- A sweeper's bin swings down against this upright part, which joins it to the suction duct and to the fan's air box.
- Datum: the duct's axis, on the machine's centre line.
- Duct: 140 mm across. Its flange is held by four M6 bolts from the front, 95 mm to each side and 45 mm above and below the datum.
- Clean-air port: 400 × 70 mm, corners 10 mm, centred 147 mm above the datum.
- Air box: open toward the bin, 450 mm wide, from 97 to 533 mm above the datum. It is welded on at the front.
- The bin's front stops 10 mm behind this part. Foam 15 mm thick seals round both openings and pushes back with about 80 N at the duct.
- Bolts must go in without a spanner behind.
- 150 a year.

Both seals are squeezed from 15 to 10 mm by the same bin wall, so both openings belong in one flat plane. A single plate guarantees that better than two separate flanges.

It closes the back of the air box at 462 mm wide, 6 mm beyond the box on each side for a weld. Then it tapers down to 230 mm, 95 mm below the duct's axis. The lower part hangs below the box. Even without the duct's support, 80 N about 97 mm below the box's floor bends 4 mm aluminium by only roughly 0.2 mm, little against 5 mm of squeeze.

The round opening is 140 mm and the port 400 × 70. Four 8.7 mm holes take pressed-in M6 nuts, which need no spanner. Their bodies stand 4 mm proud, inside the 10 mm gap.

The plate is 5052, like the welded box, and is laser cut without bends.

The model, in CadQuery:

```python
"""Seal plate. The air box's back. It reaches down to the duct, so that both seals lie in one plane.

y is the height above the road, and the duct's axis lies at x = 0, y = 878. The front face is z = 0; the bin is toward +z."""

import cadquery as cq


def both_sides(half):
    """An outline that is symmetric about its y axis, from the corners of one half."""
    return [*half, *[(-x, y) for x, y in half[::-1]]]


RIVET_HEAD = 1.5
CLINCH = {5: (6.4, 8.7, 2), 6: (8.7, 11, 4)}  # hole, body, its height
DUCT_D = 140
INLET_Z = 878
SEAL_PLATE_T = 4
DUCT_FLANGE_BOLTS = (190, 90)
CAGE = (25, 25, 2)
HALF = CAGE[0] / 2
FILTER_TIE_Z = 1397
PORT_Z = 1025
PORT = (400, 70, 10)
AIR_BOX_HALF = 225
AIR_BOX_Z = (975, FILTER_TIE_Z + HALF + RIVET_HEAD)

half = [(115, INLET_Z - 95), (AIR_BOX_HALF + 6, AIR_BOX_Z[0] - 20), (AIR_BOX_HALF + 6, AIR_BOX_Z[1])]

port = (
    cq.Workplane("XY", origin=(0, PORT_Z, 0))
    .rect(PORT[0], PORT[1])
    .extrude(SEAL_PLATE_T)
    .edges("|Z")
    .fillet(PORT[2])
)

result = (
    cq.Workplane("XY")
    .polyline(both_sides(half))
    .close()
    .extrude(SEAL_PLATE_T)
    .edges("|Z")
    .fillet(2)
    .faces(">Z")
    .workplane(origin=(0, INLET_Z, 0))
    .hole(DUCT_D)
    .faces(">Z")
    .workplane(origin=(0, INLET_Z, 0))
    .rarray(*DUCT_FLANGE_BOLTS, 2, 2)
    .hole(CLINCH[6][0])
    .cut(port)
)
```
